Each jaw of a sprue gripper is a lever on a 4 mm pin, and 6,000 are needed a year; from the pin, x runs rearward and y outward, and the opposite jaw mirrors it across y = -8. It swings from 4° open to 11.1° closed in a slot 13.15 wide, whose end at x = 25.5 has 4.2 mm corners across a width of 14.2, and carries a 13 x 5 roller round a cup 6 wide on a 3 x 12 axle at x = 18, a 2.5 mm stop pin at x = 10, y = -0.8, and the end of a 9.5 mm spring at x = -8.5, y = 3. It must grip sprues of 3 to 12 mm at least 38 ahead of the pin and bear 11 N m when it takes the whole thrust.

Milling diamond teeth on 6,000 jaws would be slow, so the jaw is investment cast with them in 42CrMo4. Finger and eye are hardened; the arm stays soft for its pressed pins.

The tip lies 41.5 ahead. There are 19 rows of teeth, 0.7 high, on a face sloping 10.5°. Closed on nothing at 11.1°, the two faces are nearly parallel. A 3 mm sprue whose end lies 38 ahead stops them at 8.9°, about 3° apart, so the teeth bite first at its inner end, and only two rows lie on it. A 3 mm sprue that reaches in to 20 ahead has more rows along it, but the faces then stand about 6° apart.

The jaw is 13 wide and 10 thick. The spring's pocket is the weak section: 265 N at the tip x 33 mm = 8.7 N m, or about 150 MPa, which this steel bears easily. The pocket flares from 9.9 to 10.6, so the spring can follow the swing.

The fork is cast 6.3 wide, 0.3 over the bearing cup, with a lead-in at its mouth. The arm ahead of it is cored out to save weight. It ends at 22.7 with chamfered corners, 0.3 clear of the slot's. The axle's hole is tight on one side only, so the axle presses in easily.

CAD program (build123d, mm):

```python
"""Jaw. Toothed finger and forked arm; the origin lies in the middle of the pivot hole."""

from math import cos, radians, sin
from build123d import *

TIP_TO_PIVOT = 41.5
JAW_TIP = -TIP_TO_PIVOT
EDGE = 0.3  # broken edges and lead-ins
JAW_W, JAW_T, JAW_REAR = 13, 10, 22.7  # the arm's end clears the corners of the slot's end by 0.3
JAW_TIP_T, JAW_TIP_R, JAW_REAR_CHAMFER = 5, 0.8, 2.5
GRIP_SLOPE, GRIP_END = 10.5, -13.4
TOOTH_PITCH, TOOTH_H, TOOTH_FLANK, TOOTH_GAP = 2.8, 0.7, 45, 0.2
TOOTH_ROWS, TEETH_ACROSS = 19, 5
FORK_W, FORK_X, FORK_LEAD, CAST_R = 6.3, 11, 0.5, 0.8  # 0.3 wider than the roller's bearing, as cast
CORE_X, CORE_L, CORE_W, CORE_FLOOR = 3.4, 9, 7.5, 3  # the arm is cored out from the inside
ROLLER_X = 18
STOP_X, STOP_Y = 10, -0.8
SEAT_X, SEAT_FLOOR, SEAT_D, SEAT_MOUTH_D, SEAT_R = -8.5, 3, 9.9, 10.6, 0.5  # spring pocket
PIN_D = 4
AXLE_D = 3
STOP_D = 2.5
PIVOT_PLAY = 0.03
STOP_PRESS = 0.01  # K7 on m6, in the unhardened arm: 2 to 18 um tight
AXLE_ENTRY, AXLE_PRESS = 0.01, 0.02  # K7 in the fork's upper cheek, R7 only in the lower, which lies on the press's anvil


def at_corner(sketch, x, y):
    return sketch.vertices().sort_by_distance((x, y, 0))[0]


def jaw_casting(stock=0):
    """The jaw without its holes, with this much stock on each side."""
    slope = radians(GRIP_SLOPE)
    half, width = JAW_T / 2, JAW_W + 2 * stock
    root = Vector(JAW_TIP, half - JAW_TIP_T + TOOTH_H / cos(slope))
    grip = Plane(root, x_dir=(cos(slope), -sin(slope), 0), z_dir=(-sin(slope), -cos(slope), 0))
    root_end = root + grip.x_dir * (TOOTH_ROWS + 1) * TOOTH_PITCH / 2
    with BuildPart() as jaw:
        with BuildSketch() as outline:
            Polygon((root.X, root.Y), (root_end.X, root_end.Y), (GRIP_END, -half), (JAW_REAR, -half), (JAW_REAR, half),
                    (JAW_TIP, half), align=None)
            chamfer(outline.vertices().group_by(Axis.X)[-1], JAW_REAR_CHAMFER)
            fillet(at_corner(outline, JAW_TIP, half), JAW_TIP_R)
        extrude(amount=width / 2, both=True)

        # Diamond teeth, in staggered rows
        with BuildSketch(grip):
            for row in range(1, TOOTH_ROWS + 1):
                with Locations((row * TOOTH_PITCH / 2, 0)), GridLocations(0, TOOTH_PITCH, 1, TEETH_ACROSS + 1 - row % 2):
                    RegularPolygon((TOOTH_PITCH - TOOTH_GAP) / 2, 4)
        extrude(amount=TOOTH_H, taper=TOOTH_FLANK)

        # The sides, with the edges of the back broken
        with BuildSketch(Plane.YZ) as across_jaw:
            with Locations((half, 0)):
                Rectangle(2 * JAW_T, width, align=(Align.MAX, Align.CENTER))
            chamfer(across_jaw.vertices().group_by(Axis.X)[-1], EDGE + stock)
        extrude(amount=2 * JAW_TIP, both=True, mode=Mode.INTERSECT)

        # Fork for the roller, and the cored arm ahead of it
        for start, length, wide, floor in ((FORK_X, JAW_REAR, FORK_W, JAW_T), (CORE_X, CORE_L, CORE_W, CORE_FLOOR)):
            with BuildPart(mode=Mode.SUBTRACT) as pocket:
                with Locations((start, floor, 0)):
                    Box(length, 2 * JAW_T, wide, align=(Align.MIN, Align.MAX, Align.CENTER))
                fillet(pocket.edges(), CAST_R)

        # Lead-in for the roller, at the fork's mouth
        with BuildSketch(Plane.XZ):
            with Locations((JAW_REAR - FORK_W / 2 - FORK_LEAD, 0)):
                Polygon((0, 0), (FORK_W, -FORK_W), (FORK_W, FORK_W), align=None)
        extrude(amount=JAW_T, both=True, mode=Mode.SUBTRACT)

        # Spring pocket, flared so that the spring follows the swing, with its edge broken
        with BuildSketch(Pos(SEAT_X, 0, 0) * Plane.XY) as seat:
            Polygon((0, SEAT_FLOOR), (0, -half), (SEAT_MOUTH_D / 2 + EDGE, -half), (SEAT_MOUTH_D / 2, EDGE - half),
                    (SEAT_D / 2, SEAT_FLOOR), align=None)
            fillet(seat.sketch_local.vertices().sort_by_distance((SEAT_D / 2, SEAT_FLOOR, 0))[0], SEAT_R)
        revolve(axis=Axis((SEAT_X, 0, 0), (0, 1, 0)), mode=Mode.SUBTRACT)
    return jaw.part


JAW_HOLES = {"pivot": (0, 0, PIN_D + PIVOT_PLAY, PIN_D + PIVOT_PLAY),
             "axle": (ROLLER_X, 0, AXLE_D - AXLE_ENTRY, AXLE_D - AXLE_PRESS),
             "stop pin": (STOP_X, STOP_Y, STOP_D - STOP_PRESS, STOP_D - STOP_PRESS)}

with BuildPart() as jaw:
    add(jaw_casting())
    for x, y, upper, lower in JAW_HOLES.values():
        for flip, d in ((0, upper), (180, lower)):
            with Locations(Pos(x, y, 0) * Rot(flip, 0, 0) * Pos(0, 0, JAW_W / 2)):
                CounterSinkHole(d / 2, d / 2 + EDGE, JAW_W / 2, 90)

result = jaw.part
```
